A moving carriage carries three inductive switches that look down at steel cams on the track. Design the part that holds them.

Take x across the track from the carriage's middle, y along it, and z up from the floor. The switches are M8, 45 long and 20 g each, with 13 mm nuts above and below. They stand at (−23, 40), (−35, 0) and (−23, −40), with their faces at z = 93. Each must be adjustable by 3 mm either way along the track, to set where it trips.

The part hangs under a flat face at z = 122, which ends at x = −13.2 and has two M4 threads at x = −7.2, y = ±43. Guard walls stand at y = ±52. Beyond x = −11.7 toward positive x, a guard's rim comes up to z = 114. The space is free to x = −50. Chips and grease are about. Quantity: 200 a year.

Three light switches hang beside a mounting face, so a flat plate does it. I cut it by laser from 3 mm S235 and zinc-plate it against rust. The load is only 60 g at most 28 mm from the line of the screws, so 3 mm is ample.

The plate runs from x = −46 to −2 and is 102 long, which leaves 1 mm to each guard wall. Its underside lies at z = 119. The M4 heads below it end at 115, still clear of the guard's rim at 114.

Each switch gets a slot 8.5 wide whose centre can move 6 mm along the track. That is the ±3 mm asked for, and the two nuts clamp at any point and also set the height. The screw holes are plain 4.5 mm, since all the adjustment is in the slots.

The model, in build123d:

```python
"""Switch plate. x and y run from the carriage's middle; z = 0 is the plate's underside, 119 above the floor."""

import math
from itertools import count
from build123d import *

CLEAR = {2.5: 2.9, 3: 3.4, 4: 4.5, 5: 5.5, 6: 6.6, 8: 9, 10: 12}
MIDDLE = [(0, 0)]


def row(count, pitch, middle=0):
    return [middle + pitch * (k - (count - 1) / 2) for k in range(count)]


def grid(us, vs):
    return [(u, v) for u in us for v in vs]


RACK_PITCH = 20 / 3
PINION_TEETH = 20
PINION_R = PINION_TEETH * RACK_PITCH / (2 * math.pi)
RACK_X = 38
LIMIT_LANE, HOME_LANE, LIMIT_LEAD, SWITCH_SLOT = -23, -35, 40, 6
SWITCHES = [(LIMIT_LANE, LIMIT_LEAD), (HOME_LANE, 0), (LIMIT_LANE, -LIMIT_LEAD)]  # x and y of each switch: limit, home, limit
DRIVE_X = RACK_X - PINION_R
SWITCH_PLATE, SWITCH_PLATE_T, SWITCH_SCREWS = (-46, -2, 102), 3, grid([-24], row(2, 86))
CUT = Mode.SUBTRACT
STANDING = (Align.CENTER, Align.CENTER, Align.MIN)


def spot(axis, w, u=0, v=0):
    return {"X": (w, u, v), "Y": (u, w, v), "Z": (u, v, w)}[axis]


def facing(way, w, u=0, v=0, turn=0):
    """A place at w along an axis, whose own z points that way ("+X", "-Y", ...)."""
    axis = way[1]
    return Plane(spot(axis, w, u, v), x_dir=spot(axis, 0, 1), z_dir=spot(axis, int(way[0] + "1"))).location * Rot(0, 0, turn)


def places(way, w, at):
    return [facing(way, w, u, v) for u, v in at]


def across(axis, w):
    return {"X": Plane.YZ.offset(w), "Y": Plane.XZ.offset(-w), "Z": Plane.XY.offset(w)}[axis]


def rod(axis, d, a, b, at=MIDDLE, mode=Mode.ADD):
    with Locations(*places("+" + axis, min(a, b), at)):
        Cylinder(d / 2, abs(b - a), align=STANDING, mode=mode)


def bore(axis, d, a, b, at=MIDDLE):
    rod(axis, d, a, b, at, CUT)


def prism(axis, sketch, a, b, draft=0, mode=Mode.ADD):
    """A sketch extruded from a to b along an axis."""
    way = Vector(spot(axis, b - a)).normalized()
    for face in (across(axis, a) * sketch).faces():
        extrude(face if face.normal_at().dot(way) > 0 else -face, abs(b - a), taper=draft, mode=mode)


def oblong(w, h, r, at=MIDDLE):
    with BuildSketch() as sketch:
        with Locations(*at):
            RectangleRounded(w, h, r)
    return sketch.sketch


x0, x1, length = SWITCH_PLATE
with BuildPart() as plate:
    prism("Z", oblong(x1 - x0, length, 3, [((x0 + x1) / 2, 0)]), 0, SWITCH_PLATE_T)
    with BuildSketch():  # each switch slides to set where it trips
        with Locations(*SWITCHES):
            SlotCenterToCenter(SWITCH_SLOT, 8.5, rotation=90)
    extrude(amount=SWITCH_PLATE_T, mode=CUT)
    bore("Z", CLEAR[4], 0, SWITCH_PLATE_T, [(DRIVE_X + u, v) for u, v in SWITCH_SCREWS])

result = plate.part
```
